- Lifting propeller for a five-inch racing quadcopter, turning anticlockwise seen from above.
- Datum: the flat 13 mm seat on the motor, z up its axis.
- Shaft: 5.00 mm plain stem to z 5.2, then M5 thread to z 12.9. A lock nut, 5.8 mm high with an 11.8 mm flange, must engage fully and clamps the hub.
- Neighbouring rotor axes are 148.5 mm apart; keep at least 15 mm between tip circles.
- 18 N lift, 0.19 N m peak torque, up to 36,000 rpm. At that speed the craft flies at 50 m/s, so the blades must advance faster than that.
- Gate and grass strikes, -10 to 40 °C. Pilots replace it often.
- 6,000 a year.

Blades that strike gates should bend before they shatter, so I mould them in polycarbonate. Three blades on a 129.5 mm circle leave 19 mm to the next rotor. At 49 mm radius the pitch is about 97 mm, which is 58 m/s at 600 turns a second.

Thickness falls from 1.9 mm inboard to 1.1 mm at the tip, because thinner polycarbonate may not fill. The trailing bevel runs down to 0.3 mm. At the hub, where the pull is greatest, each blade swells into an oval root with a 0.8 mm fillet. Its life at full speed has to be tested.

The hub is 7 mm high, which leaves the nut its full thread. Six blind holes from below thin its mass for moulding. A reamed 5.02 mm land at the top centres it, 1.1 mm of it on the plain stem, and reaming removes the gate.

CAD program (CadQuery, mm):

```python
"""Propeller CCW."""

from math import radians, tan
import cadquery as cq

LEAD_IN = 0.3
BLADES, HUB_D, HUB_H = 3, 13, 7
HUB_BORE, HUB_LAND = 5.02, 2.9  # the land is reamed, which takes the gate away, and is snug on the plain stem of the M5 shaft
HUB_CORES, HUB_CORE_PCD, HUB_CORE_D, HUB_CORE_DEPTH = 6, 9, 1.7, 4.8
CAMBER, TRAILING_T, BEVEL_FROM = 0.04, 0.3, 0.9
THINNEST = 1.02  # ahead of its trailing bevel the blade keeps the least wall that fills in polycarbonate
BLADE = [(4.4, (3.6, 5.5), (-4.0, 1.3), 2), (9, (4.7, 5.7), (-5.9, 0.9), 1.9), (19, (5.7, 5.8), (-7.4, 0.4), 1.55), (34, (5.3, 5.6), (-6.6, 0.9), 1.25), (49, (4.0, 5.0), (-5.5, 2.0), 1.1),
         (59, (2.5, 4.5), (-4.9, 2.6), 1.1), (63.3, (-0.3, 3.9), (-4.7, 2.85), 1.1), (64.6, (-2.4, 3.4), (-4.6, 2.9), 1.1)]
ROOT = [(4, (4.4, 5.3), (-4.4, 1.3), 2.7), (11, (4.8, 5.7), (-6.3, 0.8), 1.6)]
ROOT_TRAILING_T, ROOT_FILLET = (1.4, 0.4), 0.8
DRAFT = 1


def turned(profile):
    """A solid of revolution about z from (radius, height) corners."""
    return cq.Workplane("XZ").polyline(profile).close().revolve(360, (0, 0, 0), (0, 1, 0))


def pin(d, height, draft=DRAFT):
    """A round boss or core pin that narrows by its draft."""
    return cq.Solid.makeCone(d / 2, d / 2 - height * tan(radians(draft)), height)


def around(shape, count, radius=0, start=0):
    """Copies of a shape, evenly spaced and turned about z."""
    return cq.Workplane("XY").polarArray(radius, start, 360, count).eachpoint(lambda loc: shape.moved(loc))


def camber_point(row, s, lift=0.0):
    """The point at share s of the chord from the leading edge, that far above the camber line."""
    r, leading, trailing, _ = row
    a, b = cq.Vector(r, *leading), cq.Vector(r, *trailing)
    up = cq.Vector(0, b.z - a.z, a.y - b.y)
    return a + (b - a) * s + up * (4 * CAMBER * s * (1 - s)) + up.normalized() * lift


def aerofoil(row):
    thick = row[3]
    stations = [(BEVEL_FROM, THINNEST), (0.6, 0.65 * thick + 0.35 * THINNEST), (0.3, thick), (0.12, 0.92 * thick), (0.03, 0.56 * thick)]
    upper, lower = ([camber_point(row, s, side * t / 2) for s, t in stations] for side in (1, -1))
    steps = [0, 2.9, 5.8, 7.6, 8.6, 9.25]
    skin = cq.Edge.makeSpline([*upper, camber_point(row, 0), *lower[::-1]], parameters=steps + [2 * steps[-1] - t for t in steps[-2::-1]])
    bevel = cq.Wire.makePolygon([lower[0], camber_point(row, 1, -TRAILING_T / 2), camber_point(row, 1, TRAILING_T / 2), upper[0]])
    return cq.Wire.assembleEdges([skin, *bevel.Edges()])


def root_section(row, tail):
    """An aerofoil whose trailing edge is round, and that thick."""
    thick = row[3]
    stations = [(0.95, tail), (0.8, 0.3 * thick + 0.7 * tail + 0.25), (0.6, 0.7 * thick + 0.3 * tail), (0.3, thick), (0.12, 0.9 * thick), (0.03, 0.54 * thick)]
    upper, lower = ([camber_point(row, s, side * t / 2) for s, t in stations] for side in (1, -1))
    return cq.Wire.assembleEdges([cq.Edge.makeSpline([*upper[2:], camber_point(row, 0), *lower[::-1], camber_point(row, 1), *upper[:2]], periodic=True)])


def hub_bore():
    bore, land_z = HUB_BORE / 2, HUB_H - HUB_LAND
    mouth = bore + (land_z - LEAD_IN) * tan(radians(0.6))
    return turned([(0, 0), (mouth + LEAD_IN, 0), (mouth, LEAD_IN), (bore, land_z), (bore, HUB_H), (0, HUB_H)])


def make_propeller_ccw():
    blade = cq.Solid.makeLoft([aerofoil(row) for row in BLADE])
    root = cq.Solid.makeLoft([root_section(row, tail) for row, tail in zip(ROOT, ROOT_TRAILING_T)])
    # the seam of the hub lies between two blades, clear of the root fillets
    boss = pin(HUB_D, HUB_H, 0.7).rotate(cq.Vector(0, 0, 0), cq.Vector(0, 0, 1), 180 / BLADES)
    propeller = cq.Workplane(obj=boss).union(around(root, BLADES))
    hub = propeller.faces("%CONE").val()
    joints = [edge for joint in hub.innerWires() for edge in joint.Edges()]
    return (
        propeller.newObject(joints)
        .fillet(ROOT_FILLET)
        .union(around(blade, BLADES))
        .cut(hub_bore())
        .cut(around(pin(HUB_CORE_D, HUB_CORE_DEPTH), HUB_CORES, HUB_CORE_PCD / 2, 30))
    )


result = make_propeller_ccw()
```
